- Last gear of a cleaning robot's wheel drive; it also carries the wheel. 120,000 a year.
- Datum: the wheel-side face of a ball bearing 8 × 16 × 5 mm. Heights run into the gearbox, so the bearing takes 0 to 5.
- Driven by a PA6 pinion: module 0.8, 11 teeth, shift +0.3, centre 21.2 mm away, teeth from 12.7 to 17.7 mm. Reduction 3.82 to 1.
- On the pinion's axis a larger wheel, 13.6 mm in radius, turns from 9.7 to 12.7 mm.
- Case cover: from 18.2 to 20.2 mm, with a plain 6.2 mm hole as second bearing.
- Wheel hub: its nose touches the bearing's inner ring. Its socket is 6 mm deep, 7.9 mm round with flats 6.05 apart, and a 2 mm web with a 3.3 mm screw hole closes it. The hub must come off again.
- Wheel load up to 31 N at -5 mm; torque 0.13 N·m, 0.5 at peak; 84 rpm.
- Dust, hair, damp.

Gear and axle are one moulding, so the torque crosses no joint before the hub. Acetal suits both the teeth against PA6 and the plain journal in the cover.

The reduction gives 42 teeth, 4.4 mm wide, starting 0.5 mm past the neighbouring wheel. A recess leaves a 2 mm web.

The shaft is 9.8 mm thick up to a shoulder at 5 mm, then 8.04 mm for a press fit in the bearing. Beyond it, two flats 6 mm apart turn the hub. The shaft stops 0.3 mm short of the hub's web, so a 2.9 mm screw in the end clamps hub, inner ring and shoulder together.

The wheel's 31 N acts 7.5 mm from the bearing's middle: 233 N·mm on 50 mm³ is about 5 MPa.

A core from the gear side and the screw's hole from the other end hollow the shaft, with 1.5 mm left solid between them. The walls are still uneven: 1.1 mm in the short journal, 2 mm in the web, 3.2 mm in the shaft. A gate at the journal's end would freeze long before the shaft is packed, so three pin gates stand on the web, in the recess. The shaft still sets last: the first mouldings must be cut open there to look for voids, and measured at the bearing's seat.

The part in CadQuery (millimetres):

```python
"""Wheel gear. Heights run into the gearbox; the datum, the bearing's wheel-side face, is at z = -4."""

import math
import cadquery as cq

WALL = 2
DRAFT, RIB_DRAFT, CASE_DRAFT = 1, 0.5, 0.7
SCREW = 2.9
BACKLASH = 0.2
WHEEL_GEAR = (0.8, 42, -0.3)
LAST_Z = (9.2, 13.6)
DEEP_CASE = 14.2
WHEEL_X = 108
ARM_X = 117


def polar(r, angle):
    return r * math.cos(math.radians(angle)), r * math.sin(math.radians(angle))


def turned(*profile):
    """Revolves a profile of (radius, height) about the z axis."""
    return cq.Workplane("XZ").polyline(profile).close().revolve(360, (0, 0, 0), (0, 1, 0))


def teeth(gear, z0):
    """Involute teeth of 20 degrees, one of them on +x; gear is (module, count, shift)."""
    m, z, shift = gear
    pressure = math.radians(20)
    base, root, tip = m * z / 2 * math.cos(pressure), m * (z / 2 - 1.25 + shift), m * (z / 2 + 1 + shift)
    involute = lambda a: math.tan(a) - a
    half = lambda r: math.degrees((math.pi / 2 + 2 * shift * math.tan(pressure) - BACKLASH / 2) / z + involute(pressure) - involute(math.acos(min(base / r, 1))))
    mid = 0.55 * base + 0.45 * tip
    profile = cq.Workplane("XY", origin=(0, 0, z0)).moveTo(*polar(root, half(base) - 360 / z))
    for a in (360 * k / z for k in range(z)):
        profile = (
            profile.lineTo(*polar(root, a - half(base)))
            .lineTo(*polar(base, a - half(base)))
            .threePointArc(polar(mid, a - half(mid)), polar(tip, a - half(tip)))
            .lineTo(*polar(tip, a + half(tip)))
            .threePointArc(polar(mid, a + half(mid)), polar(base, a + half(base)))
            .lineTo(*polar(root, a + half(base)))
        )
    return profile.close()


def tan(angle):
    return math.tan(math.radians(angle))


def flats(plane, d, across):
    """A round with two flats."""
    x, y = math.sqrt(d * d - across * across) / 2, across / 2
    return (
        cq.Workplane(plane)
        .moveTo(x, -y)
        .threePointArc((d / 2, 0), (x, y))
        .lineTo(-x, y)
        .threePointArc((-d / 2, 0), (-x, -y))
        .close()
    )


WHEEL_MID = WHEEL_X - ARM_X
WHEEL_BEARING_Z = -4
SHAFT_END = WHEEL_MID - 0.7
TOP = DEEP_CASE + WALL - 0.2
SHOULDER = WHEEL_BEARING_Z + 5
SEAT_END = WHEEL_BEARING_Z + 2.4

gear = teeth(WHEEL_GEAR, LAST_Z[0]).extrude(LAST_Z[1] - LAST_Z[0])
gear = gear.cut(turned((4.6, LAST_Z[0] + WALL), (13.6, LAST_Z[0] + WALL), (13.8, LAST_Z[1]), (4.4, LAST_Z[1])))

stub = 5.92 / 2 + (TOP - LAST_Z[1]) * tan(DRAFT)
shaft = turned(
    (0, WHEEL_BEARING_Z),
    (7.87 / 2, WHEEL_BEARING_Z),
    (7.87 / 2 + (SEAT_END - WHEEL_BEARING_Z) * tan(2), SEAT_END),
    (8.04 / 2, SEAT_END),  # in a 688 bearing
    (8.04 / 2, SHOULDER),
    (9.8 / 2, SHOULDER),
    (9.8 / 2 + (LAST_Z[0] - SHOULDER) * tan(DRAFT), LAST_Z[0]),
    (stub, LAST_Z[0]),
    (stub, LAST_Z[1]),
    (5.92 / 2, TOP),
    (0, TOP),
)
gear = gear.union(shaft)

down = cq.Plane(origin=(0, 0, WHEEL_BEARING_Z), xDir=(1, 0, 0), normal=(0, 0, -1))
gear = gear.union(flats(down, 7.8, 6).extrude(WHEEL_BEARING_Z - SHAFT_END, taper=CASE_DRAFT))

mouth = DEEP_CASE + WALL
gear = gear.cut(turned((0, 1), (3.4 / 2, 1), (3.4 / 2 + (mouth - 1) * tan(CASE_DRAFT), mouth), (0, mouth)))

# Cored hole in which a screw forms its thread
pilot = 0.8 * SCREW / 2
gear = gear.cut(turned((0, SHAFT_END), (pilot, SHAFT_END), (pilot - (-0.5 - SHAFT_END) * tan(RIB_DRAFT), -0.5), (0, -0.5)))

result = gear
```
